Wire spools on a travelling welding head need a hub that turns on a fixed 16 mm spindle against a friction brake.

Heights count from the top of the lower brake disc, on which the hub rests. The upper disc, 32 mm across, presses on the hub at 37 mm; its spring, washers and nut stand above it, no wider than the disc. The hub runs on two bushes, 16 x 18 x 12 mm. Spools to ISO 544 have a 50.5 mm bore and a 10 mm drive hole at 44.5 mm radius, engaged by an 8 mm pin. They rest at 13 mm; the narrowest is 51 mm wide. A cap with an M36 x 1.5 spigot holds them from above. Load is 55 N, in any direction as the head circles the pipe, and 0.55 N m of braking. A fixed guard leaves 134 mm of diameter. The hub must lift off for small spools. 300 a year, outdoors.

Everything here but the drive pin's hole is concentric, so the hub is turned from 6061 bar, light enough for a head that is lifted by hand. The pin's hole is then drilled and reamed.

The body is 50 mm across for the 50.5 mm spool. It ends 51 mm above the spool's seat, so the cap can close on the narrowest one. A 4 mm flange of 104 mm carries the spool and the drive pin; outside the pin's hole 3.5 mm of metal remain, and the guard is well clear.

Inside, a web ends at 37 mm and takes the upper brake disc. The 34.5 mm bore above it holds the brake's spring and nut, and its upper 18 mm are threaded for the cap. Underneath, a 34 mm boss runs on the lower disc.

The bushes press in from both ends, 23.5 mm apart between centres. A spool 51 mm wide has its middle above them, so the upper bush takes 75 N, or 0.4 MPa. Between them a 17 mm bore clears the spindle and stops each bush from going too deep.

CAD program (build123d, mm):

```python
"""Spool hub. Runs on two bushes between the brake discs, and lifts off for an S100 spool.

z counts from the top of the arm that carries the spindle; the top of the lower brake disc is at z = 41.
"""

from build123d import *

PEDESTAL_H = 32
SPOOL_GUARD_T = 2
SPINDLE_COLLAR = (PEDESTAL_H + SPOOL_GUARD_T + 2, PEDESTAL_H + SPOOL_GUARD_T + 5)
SPOOL_HUB_D, SPOOL_HUB_Z, SPOOL_SEAT = 50, (SPINDLE_COLLAR[1] + 2, 105), 54  # for a 50.5 bore; the cap closes down to a width of 51
SPOOL_FLANGE_D, SPOOL_FLANGE_T, SPOOL_PIN_R = 104, 4, 44.5  # the pin meets the 10 mm drive hole of ISO 544
SPOOL_WEB, SPOOL_BUSH_D, SPOOL_BUSH_L = 78, 18, 12
BRAKE_D = 32
SPOOL_THREAD = 36
SPOOL_THREAD_END = 87
PRESS = 0.02
CUT = Mode.SUBTRACT


def outline(points):
    """A sketch through the points; a third number rounds that corner, or chamfers it if it is negative."""
    with BuildSketch() as sketch:
        Polygon(*[point[:2] for point in points], align=None)
        for u, v, size in [point for point in points if len(point) > 2 and point[2]]:
            corner = sketch.vertices().sort_by_distance((u, v, 0))[0]
            fillet(corner, size) if size > 0 else chamfer(corner, -size)
    return sketch.sketch


def turned(*points, at=(Pos(),), mode=Mode.ADD):
    """Revolves (diameter, z) points about z, at each place; a third number is as in outline()."""
    section = outline([(d / 2, *rest) for d, *rest in points]).face().moved(Plane.XZ.location)
    with Locations(*at):
        add(Solid.revolve(section, 360, Axis.Z), mode=mode)


def hole(places, d, depth, lead=0):
    """Flat-bottomed holes from each place inward; lead is the chamfer at the mouth."""
    mouth = [(d + 2 * lead, 0), (d, -lead)] if lead else [(d, 0)]
    turned((0, 0), *mouth, (d, -depth), (0, -depth), at=places, mode=CUT)


(bottom, top), under, seat = SPOOL_HUB_Z, SPOOL_SEAT - SPOOL_FLANGE_T, SPOOL_BUSH_D - PRESS
low, high = bottom + SPOOL_BUSH_L + 0.5, SPOOL_WEB - SPOOL_BUSH_L - 1
with BuildPart() as part:
    turned((seat, bottom, -0.5), (BRAKE_D + 2, bottom, -0.5), (BRAKE_D + 2, under, 2), (SPOOL_FLANGE_D, under, -0.5), (SPOOL_FLANGE_D, SPOOL_SEAT, -0.5), (SPOOL_HUB_D, SPOOL_SEAT), (SPOOL_HUB_D, top - 3), (48, top - 3), (48, top, -0.5),
           (SPOOL_THREAD, top), (SPOOL_THREAD, SPOOL_THREAD_END), (SPOOL_THREAD - 1.5, SPOOL_THREAD_END), (SPOOL_THREAD - 1.5, SPOOL_WEB), (seat, SPOOL_WEB, -0.5), (seat, high), (17, high), (17, low), (seat, low))
    hole([Pos(SPOOL_PIN_R, 0, SPOOL_SEAT)], 8 - PRESS, SPOOL_FLANGE_T)

result = part.part
```
